On a welding robot, the wire spool's hub is braked by a coil spring that presses it against a friction washer. This part sits inside the spring.

- It slides over an M8 threaded spindle.
- Spring: wire 2 mm, outside 15 mm, 16 mm long as fitted.
- A flat washer lies at each end of the spring, both with 8.4 mm bores.
- It keeps the spring central and off the thread.
- If someone leans on the spool with 500 N, the hub may move along the spindle by no more than half a millimetre.
- The brake's force must still come from the spring alone.
- 400 a year, indoors, dusty.

Two jobs fit one plain tube: a guide for the spring, and a stop for the hub.

The spring's inside is 15 − 2 × 2 = 11 mm, so an outside of 10.5 mm guides it without gripping. A bore of 8.2 mm slides over the M8 thread.

The length does the second job. At 15.7 mm it is 0.3 mm shorter than the fitted spring, so in normal running only the spring presses. When the spool is pushed, the washers close on the sleeve after 0.3 mm. It touches them with 28 mm² and then carries 500 / 28 = 18 MPa, little for brass.

Brass turns quickly from bar and doesn't rust onto the spindle. The edges are broken by only 0.1 mm, which keeps the end faces wide.

The part in FreeCAD (millimetres):

```python
"""Spring sleeve."""

import FreeCAD as App
import Part
from FreeCAD import Vector

DRAG_SPRING = (2, 15, 4, 20, 16)

# guides the spring and limits the hub's end float
start = 0
end = DRAG_SPRING[4] - 0.3
outside = 10.5 / 2
inside = 8.2 / 2
chamfer = 0.1

points = [
    Vector(outside - chamfer, 0, start),
    Vector(outside, 0, start + chamfer),
    Vector(outside, 0, end - chamfer),
    Vector(outside - chamfer, 0, end),
    Vector(inside + chamfer, 0, end),
    Vector(inside, 0, end - chamfer),
    Vector(inside, 0, start + chamfer),
    Vector(inside + chamfer, 0, start),
]
face = Part.Face(Part.makePolygon(points + points[:1]))

result = face.revolve(Vector(0, 0, 0), Vector(0, 0, 1), 360)
Part.show(result)
```
